- Stands round the suction slot in the stainless table of a vacuum packaging machine and keeps brine and wash water from running into the pump line.
- Datum: centre of the slot, on the table's top face. The slot is 10 mm wide and 36 mm long with round ends, and runs from front to rear.
- One lid serves a station on the left and one on the right, and covers the slot from both. Its inner wall comes down beside the slot, 8.8 mm from the datum, and moves in to 8.3 mm under vacuum. A frame on top of that wall reaches over the slot, 15 mm above the table. Neither may be touched. These places hold with the lid's bearings centred; to level the lid on assembly, the bearings can be shifted up to 3 mm any way.
- The pump line narrows to 15 mm bore, which should remain the narrowest place.
- No load but wiping and an occasional knock from a product.
- Salt, meat juice, daily cleaning.
- 600 a year.

A short upright piece of rectangular tube is already the dam that is needed, so the collar is sawn from stainless steel 304 box section, 13 × 38 mm with a 1.5 mm wall. It needs no folding. Tumbling takes off the saw's burrs, which would catch cloths and bags.

The width decides whether the lid can close. Half of 13 mm is 6.5 mm, which leaves 2.3 mm to the lid's wall, and 1.8 mm once the vacuum has drawn the lid down. Bearings set 3 mm off to one side would use that up and press the wall 1.2 mm into the collar. Before they are tightened, the lid must therefore be centred, so that it reaches equally far past the slot at both stations.

Inside, the tube measures 10 × 35 mm, about 348 mm². The pump line has 177 mm² at its narrowest, so the collar does not throttle the pump. The tips of the slot reach 0.5 mm under the end walls and stay covered.

It stands 12 mm high: liquid on the table runs round it, and 3 mm remain below the lid's frame. Stainless steel 304 can be welded to a stainless table and bears the salt.

The model, in OpenSCAD:

```openscad
// Port collar.

$fn = 96;

port_collar = [13, 38, 12];  // 1/2 x 1 1/2 inch tube, which the lid's inner wall passes at both stations
port_collar_wall = 1.5;
port_collar_r = 3;

eps = 0.01;

module rounded(width, height, radius) {
    offset(r = radius)
        square([width - 2 * radius, height - 2 * radius], center = true);
}

width = port_collar[0];
length = port_collar[1];
height = port_collar[2];

difference() {
    linear_extrude(height)
        rounded(width, length, port_collar_r);
    translate([0, 0, -eps])
        linear_extrude(height + 2 * eps)
            rounded(width - 2 * port_collar_wall, length - 2 * port_collar_wall, port_collar_r - port_collar_wall);
}
```
